- Strengthens the foot of a tricycle's fork steerer from inside.
- Datum: z up the steering axis from the headset's lower seat.
- Steerer: S355 steel, bore 22.3 mm, outside 25.4 mm above z = 6. It is open at its foot, z = −56.
- Headset bearings hold it near z = 10 and z = 205.
- Load: the front wheel bends it with 140 N·m at the lower bearing, fading to nothing at the upper one; doubled over potholes.
- An 8 mm brake bolt crosses the axis at z = −42, fore and aft.
- The handlebar stem's wedge slides in the same bore and must be able to come down to z = 60.
- Water can run down inside.
- 10,000 a year.

At the lower bearing the steerer alone has 653 mm³ and sees 214 MPa, or 429 MPa doubled. That is above the 355 MPa of S355. A tube of 22.33 × 1.2 mm inside it raises the section to 1004 mm³. If the two bend as one, the stress drops to 139 and 279 MPa.

The liner is only needed where bending is high. At z = 50 the moment has dropped to about 111 N·m, which the bare steerer takes at 170 MPa, or 341 MPa doubled, just below yield. So it ends there, and its top also stops the stem's wedge.

It is pressed in from below until flush with the steerer's foot, where it is welded. A 22 mm tube would slide in, but its 0.3 mm of play lets the steerer yield. Such a liner is held only at its foot, so it takes load only once the bent steerer has closed the play and leans on its top. The doubled load moves the steerer there by 0.4 mm at most. Less 0.15 mm of play on that side, this bends the liner with about 560 N, which is 23 N·m of the 280 at the lower bearing. The steerer still sees about 394 MPa. So the liner's outside is 22.33 mm, ground to 22.3 p6: a light press fit along its whole length, 0.001 to 0.035 mm tight in a 22.3 H7 bore. The steerer's designer is asked to bore and ream the steerer through to that size, from 26.9 × 2.6 mm pipe, whose 21.7 mm bore leaves the reamer metal to cut. A load test must confirm that the two share the load. It is S355 tube sawn to 106 mm. The 8.2 mm brake hole is drilled through the welded fork in one pass, so the holes line up. Powder coat covers the foot.

CAD program (CadQuery, mm):

```python
"""Steerer liner."""

import cadquery as cq

CROWN_D = 30
CROWN_FOOT = -56
LINER_TOP = 50
LINER_D = 22.33  # ground to 22.3 p6, a press fit in the steerer's 22.3 H7 bore
CALIPER_Z = -42

wall = 1.2

# The piece starts at its own origin along z
CALIPER_HOLE = (
    cq.Workplane("YZ", origin=(0, 0, CALIPER_Z - CROWN_FOOT))
    .circle(8.2 / 2)
    .extrude(CROWN_D, both=True)
)

# thickens the steerer's wall from 1.55 to 2.75 mm where it is bent most
LINER = (
    cq.Workplane("XY")
    .circle(LINER_D / 2)
    .circle(LINER_D / 2 - wall)
    .extrude(LINER_TOP - CROWN_FOOT)
    .cut(CALIPER_HOLE)
)

result = LINER
```
